One person lifts this cover off a truck's battery bay to reach the connectors, without tools. It rests on two rubber strips, 772 mm above the floor, along side plates whose inner faces lie 394 and 400 mm from the centreline and whose tops stand 5 to 15 mm above the strips. Lengths count back from the hood's edge: the strips run from 12 to 192 mm, and the bay ends at 226. The hood continues the lid's rounded shape, 786 mm wide and 943 high. A notch in the hood, 168 mm wide and centred, runs 67 mm forward to the tiller's collar, and the lid must fill it. Connectors below reach 868 mm. Charging gas leaves through the lid with 30 m³/h of air. Indoors, 5 to 40 °C; 300 a year.

A large, light, rounded shell at 300 a year suits thermoforming, which needs only a one-sided tool. I use 3 mm ABS, pulled upward off a raised tool. The whole lid lies above the flanks' upright part, so all its walls lean inward and release.

After forming, the rim is trimmed level to sit on the strips. It hangs between the side plates, which keep it from sliding off, so it needs no screws.

At the hood I leave a 4 mm gap, which hides small differences between two formed parts. A tongue, 160 mm wide, runs 63 mm forward into the notch with the same gap all round.

Gas collects at the top, so six slots go through the crown, three on each side, each 8 mm wide and 123 long. Together they open about 5,800 mm², and 30 m³/h leaves at 1.4 m/s. A shallow tray, 260 x 70 mm at its floor, is formed into the top.

The slots and the 4 mm gap at the hood are too narrow for fingers, and the rim sits below the side plates' tops, so the lid needs a handle to lift it by. The tray's floor has two 5.5 mm holes, 120 mm apart along its length, for a bow handle with 35 mm of room for the hand, held by M5 screws with wide washers underneath. The handle stands 57 mm ahead of the lid's centre of mass, but the lid weighs only 0.9 kg, which leaves the hand 0.5 N m to steady.

The model, in build123d:

```python
"""Bay lid. X runs forward, with the hood's edge at x = 517; Y counts from the centreline, Z from the floor."""

import math
from functools import cache
from build123d import *

Y = Vector(0, 1, 0)
Z = Vector(0, 0, 1)
SIDES = (-1, 1)
BODY_HALF = 400
BAY_TOP = 770
LID_SEAL = 2
CROWN = [(295, 700), (298, 780), (302, 845), (315, 891), (348, 923), (400, 940), (460, 943), (535, 935), (630, 921), (735, 903), (817, 878), (878, 835), (919, 769), (948, 671), (975, 490), (993, 310), (1002, 195), (1007, 110)]
FLANK = [(316, 640), (318, 680), (321, 710), (329, 732), (352, 747), (400, 754), (460, 755), (530, 752), (595, 747), (650, 738), (690, 720), (714, 690), (729, 645), (741, 575), (758, 440), (773, 300), (783, 195), (790, 110)]
COVER_HALF, COVER_WALL, COVER_DRAFT, COVER_FULLNESS, SEAM_X, SEAM_GAP = 393, 3, 1, 3, 515, 4
NOSE_RECESS = (Plane((953, 0, 450), x_dir=Y, z_dir=(1, 0, 0.105)), 340, 400)
LID_TRAY = (Plane((445, 0, 930), x_dir=Y, z_dir=Z), 260, 70)
VENT_X, VENTS_Y, VENT_W = (335, 450), [s * y for s in SIDES for y in (165, 185, 205)], 8
HANDLE_HOLE, HANDLE_SPAN = 5.5, 120  # for the M5 screws of a bow handle in the tray
NOTCH_HALF, APRON_X = 84, 584  # the hood is notched round the tiller, and pulls off forward; the collar's apron and the lid's tongue fill the notch
MAST_TOP = 2170


def outline(corners, plane=Plane.XY):
    """A sketch with straight sides, rounded at the corners that have a radius."""
    with BuildSketch(plane) as sketch:
        Polygon(*[c[:2] for c in corners], align=None)
        for u, v, radius in (c for c in corners if len(c) > 2):
            fillet(sketch.vertices().sort_by_distance((u, v, 0))[0], radius)
    return sketch.sketch


def oblong(u, v, radius=0):
    """The corners of a rectangle that spans u and v."""
    return [(a, b, radius) if radius else (a, b) for a, b in ((u[0], v[0]), (u[1], v[0]), (u[1], v[1]), (u[0], v[1]))]


def span(half, middle=0):
    return middle - half, middle + half


def both_sides(corners, across=1):
    """Half an outline, completed by its mirror image."""
    return corners + [tuple(-v if k == across else v for k, v in enumerate(c)) for c in reversed(corners)]


def flank_y(x):
    """Half the hood's width at its flat flank, which leans in toward the nose."""
    return COVER_HALF - (x - FLANK[0][0]) * math.tan(math.radians(COVER_DRAFT))


def cover_rows(count=11, first=0.2):
    """(share of the half width, share of the way from flank to crown), at even steps round a full shoulder."""
    power = 2 / COVER_FULLNESS
    last = math.acos(first ** (1 / power))
    fine = [(math.sin(t) ** power, math.cos(t) ** power) for t in (last * k / 2000 for k in range(2001))]
    run = [0]
    for a, b in zip(fine, fine[1:]):
        run.append(run[-1] + math.hypot(b[0] - a[0], 0.7 * (b[1] - a[1])))
    half = [fine[min(range(len(run)), key=lambda i: abs(run[i] - run[-1] * k / count))] for k in range(count + 1)]
    half = [(wide / fine[-1][0], (rise - first) / (1 - first)) for wide, rise in half]
    return [(-wide, rise) for wide, rise in half[:0:-1]] + half


def dent(plane, wide, high, wall):
    """A pocket with sides at 45 degrees, one wall further in."""
    grow = wall * math.tan(math.radians(22.5))
    with BuildPart() as pocket:
        loft([outline(oblong(span(wide / 2 + grow + h), span(high / 2 + grow + h), 25 + grow + h), plane.offset(h - wall)) for h in (0, 45)], ruled=True)
        fillet(pocket.faces().sort_by(Axis(plane.origin, plane.z_dir))[0].edges(), 5 + wall)
    return pocket.part


@cache
def cover_body(wall=0):
    """Hood and lid as one solid; with a wall, the room inside them."""
    net = []
    for wide, rise in cover_rows():
        line = [(a + (c - a) * rise, b + (d - b) * rise) for (a, b), (c, d) in zip(FLANK, CROWN)]
        net.append([Vector(x, wide * flank_y(x), z) for x, z in line])
    sections = []
    for j, row in enumerate(net):
        if j in (0, len(net) - 1):
            normals = [Vector(math.tan(math.radians(COVER_DRAFT)), 1 if j else -1, 0)] * len(row)
        else:
            normals = [(row[min(i + 1, len(row) - 1)] - row[max(i - 1, 0)]).cross(net[j + 1][i] - net[j - 1][i]) for i in range(len(row))]
        points = [p - n.normalized() * wall for p, n in zip(row, normals)]
        corner = Vector(points[0].X, points[0].Y, points[-1].Z)
        sections.append(Wire([Edge.make_spline(points, parameters=list(range(len(points)))), Edge.make_line(points[-1], corner), Edge.make_line(corner, points[0])]))
    with BuildPart() as body:
        add(Solid.make_loft(sections))
        for pocket in (NOSE_RECESS, LID_TRAY):
            add(dent(*pocket, wall), mode=Mode.SUBTRACT)
        crown = body.faces().sort_by(SortBy.AREA)[-1]
        fillet([edge for wire in crown.inner_wires() for edge in wire.edges()], 12 - wall)
    return body.part


with BuildPart() as lid:
    add(cover_body())
    seam, half = SEAM_X - SEAM_GAP / 2, NOTCH_HALF - SEAM_GAP
    plan = both_sides([(0, BODY_HALF), (seam, BODY_HALF), (seam, half), (APRON_X - SEAM_GAP, half)])
    extrude(outline(plan, Plane.XY.offset(BAY_TOP + LID_SEAL)), MAST_TOP, dir=Z, mode=Mode.INTERSECT)
    add(cover_body(COVER_WALL), mode=Mode.SUBTRACT)
    with BuildSketch(Plane.XY.offset(BAY_TOP)):
        with Locations(*[(sum(VENT_X) / 2, y) for y in VENTS_Y]):
            SlotCenterToCenter(VENT_X[1] - VENT_X[0], VENT_W)
        with Locations(*[(LID_TRAY[0].origin.X, s * HANDLE_SPAN / 2) for s in SIDES]):
            Circle(HANDLE_HOLE / 2)
    extrude(amount=MAST_TOP, mode=Mode.SUBTRACT)

result = lid.part
```
